We need a guard that sweeps shoes and litter aside before they reach a rear wheel of a driverless carrier. It runs just above a workshop floor at up to 0.5 m/s and will touch it now and then, so it mustn't mark the floor. Floors are up to 5 mm out of flat, and customers will want to reset the gap.

It mounts on the outer face of a flat, upright steel plate 271 mm long, whose lower edge is 30 mm above the floor. The plate has two M6 threads, 136 mm apart about its middle and 48 mm above the floor. The bolts bear through 18 mm washers. Allow for 200 N against the lower edge. Indoors, dry. 80 a year.

The guard has to slide over a floor it touches and give a little when kicked, so it is acetal rather than steel. At 80 a year a flat blank, laser-cut from 12 mm sheet, needs no tooling.

It is 250 mm long, just inside the 271 mm plate, and 70 mm high with 2 mm corner radii. Two upright slots, 26 × 8.5 mm and 136 mm apart, sit with their centres 39 mm above the lower edge. An M6 bolt can move 10 mm either way from there, so the edge can be set anywhere from the floor to 19 mm above it. I'd start at 5 mm. The 18 mm washers span the slot easily.

At that setting 25 mm of pad hangs below the plate. If 100 mm of its length takes the 200 N, bending is 200 × 25 / 2,400 mm³ = 2 MPa, so 12 mm is ample.

CAD program (build123d, mm):

```python
"""Side pad, drawn lying flat: y runs up from the middle of its lower edge, which is set PAD_Z above the floor, and z is its thickness."""

from build123d import *

SIDES = (-1, 1)
PAD_T, PAD_H, PAD_Z, PAD_SCREW_Z, PAD_SLOT = 12, 70, 5, 48, (26, 8.5)
SIDE_PAD_L = 250
SIDE_PAD_SCREWS = 136
length = SIDE_PAD_L
screws = SIDE_PAD_SCREWS

with BuildPart() as pad:
    with BuildSketch():
        with Locations((0, PAD_H / 2)):
            RectangleRounded(length, PAD_H, 2)
        with Locations(*[(side * screws / 2, PAD_SCREW_Z - PAD_Z - 4) for side in SIDES]):
            SlotOverall(*PAD_SLOT, rotation=90, mode=Mode.SUBTRACT)
    extrude(amount=PAD_T)

result = pad.part
```
